- Joins the piston of an air cylinder to its moving tool plate.
- Datum: the face where the rod bears on the piston, z towards the plate.
- Piston: a 10 mm hole through a 5 mm web. An O-ring 10 × 1.5 lies in a 12.3 mm counterbore at the datum. An M6 × 10 flanged screw clamps from z -5.
- Running parts: a 16 mm bush, 6 mm long, and a 16 mm lip seal. The seal is pushed over the plate end at assembly.
- Plate: a pocket 16.6 × 14.3 mm, 2 mm deep, with its floor at z 43. An M8 × 16 screw passes 4.5 mm of plate first.
- The rod must be held by a spanner while the M6 screw is tightened.
- Loads: 5.7 kN in compression and 5.5 kN in tension at the end stops.
- Damp workshop air; 3,000 a year.

C45 bar is turned at both ends, milled with two flats, ground and hard chromed. The chrome gives the bush and seal a hard surface and protects it from damp. The rod is ground to 15.93 mm; 20 µm of chrome brings it to 15.97 mm. The stud and both threads are masked: chrome would bring the stud to 10.01 mm, too thick for the piston's 10 mm hole.

A 9.97 mm stud centres the piston. It is 4.7 mm long, 0.3 mm less than the web, so the screw clamps the piston against the shoulder.

The M6 thread starts behind a 6.6 × 2 mm relief, which takes the thread's run-out under the screw head. At the other end, the M8 thread is 16.5 mm deep for 11.5 mm of screw.

Flats 14 mm across run for 6.5 mm: 2 mm sit in the pocket and 4.5 mm stay free for the spanner. A 1 mm taper leads the seal on; at assembly a thin sleeve over the flats guards its lip from their sharp edges.

CAD program (FreeCAD, mm):

```python
"""Piston rod. Origin: the shoulder on which the piston is clamped."""

import math
import FreeCAD as App
import Part
from FreeCAD import Vector

CLOSED_GAP = 8  # body to plate with the piston home; a pinch point that the machine guards
BREAK = 0.3  # edge breaks and small lead-ins
BODY_L = 47
REAR_WALL = 5  # one piece with the body: it takes the inward knock, and needs no ring or seal
BUMPER_T = 4
BUMPER_SEAT_DEPTH = 2
BUMPER_PROUD = BUMPER_T - BUMPER_SEAT_DEPTH
PISTON_L = 9
SHOULDER_Z = PISTON_L - BUMPER_SEAT_DEPTH  # the rod bears on the floor of the front recess
ROD_D = 16
ROD_CLEARANCE = 0.07
ROD_CHAMFER = 0.5
KEY_DEPTH = 2  # each rod ends in a pocket of the plate, which holds it by its flats
FLATS_AF, FLATS_L = 14, 4.5 + KEY_DEPTH
ROD_LEAD_L = 1  # lead-in for the rod seal
STUD_D, STUD_CLEARANCE = 10, 0.03  # centres the piston
STUD_L = SHOULDER_Z - BUMPER_SEAT_DEPTH - 0.3  # ends inside the piston, so that the screw clamps it
STUD_RELIEF_D, STUD_RELIEF_L = 6.6, 2  # before the stud's thread: it takes the run-out under the screw's head
STUD_TAP = 6
STUD_TAP_CORE = 5
STUD_TAP_DEPTH = 14
STUD_DRILL_DEPTH = 16
ROD_TAP = 8
ROD_TAP_CORE = 6.8
ROD_TAP_DEPTH = 16.5
ROD_DRILL_DEPTH = 19
DRILL_POINT = 140  # degrees
HOME_Z = REAR_WALL + BUMPER_PROUD
ROD_L = BODY_L + CLOSED_GAP + KEY_DEPTH - HOME_Z - SHOULDER_Z  # shoulder to end


def turned(*points):
    """The solid of revolution about Z of a profile of (radius, z) points."""
    profile = [Vector(0, radius, z) for radius, z in points]
    face = Part.Face(Part.makePolygon(profile + profile[:1]))
    return face.revolve(Vector(0, 0, 0), Vector(0, 0, 1), 360)


def point_length(d):
    return d / 2 / math.tan(math.radians(DRILL_POINT / 2))


def tapped_hole(z, thread, core, tap_depth, drill_depth):
    """The room of a blind tapped hole down from z, with its countersink and drill point."""
    return turned((0, z), (0, z - drill_depth - point_length(core)), (core / 2, z - drill_depth), (core / 2, z - tap_depth),
                  (thread / 2, z - tap_depth), (thread / 2, z - BREAK), (thread / 2 + BREAK, z))


def flats(z, across, length):
    """The room of two flats, down from a rod's end at z."""
    room = Part.makeBox(2 * across, 2 * across, length, Vector(-across, -across, z - length))
    return room.cut(Part.makeBox(2 * across, across, length, Vector(-across, -across / 2, z - length)))


r, stud_d = (ROD_D - ROD_CLEARANCE) / 2, STUD_D - STUD_CLEARANCE
rod = turned((0, -STUD_L), (stud_d / 2 - ROD_CHAMFER, -STUD_L), (stud_d / 2, ROD_CHAMFER - STUD_L), (stud_d / 2, 0),
             (r, 0), (r, ROD_L - ROD_LEAD_L), (r - ROD_CHAMFER, ROD_L), (0, ROD_L))

stud_hole = tapped_hole(STUD_L, STUD_TAP, STUD_TAP_CORE, STUD_TAP_DEPTH, STUD_DRILL_DEPTH)
stud_hole.rotate(Vector(0, 0, 0), Vector(1, 0, 0), 180)
rod = rod.cut(stud_hole)
relief_r, relief_z = STUD_RELIEF_D / 2, STUD_RELIEF_L - STUD_L
rod = rod.cut(turned((0, -STUD_L), (relief_r + BREAK, -STUD_L), (relief_r, BREAK - STUD_L),
                     (relief_r, relief_z), (0, relief_z + point_length(STUD_RELIEF_D))))

rod = rod.cut(tapped_hole(ROD_L, ROD_TAP, ROD_TAP_CORE, ROD_TAP_DEPTH, ROD_DRILL_DEPTH))
rod = rod.cut(flats(ROD_L, FLATS_AF, FLATS_L))

result = rod
Part.show(result)
```
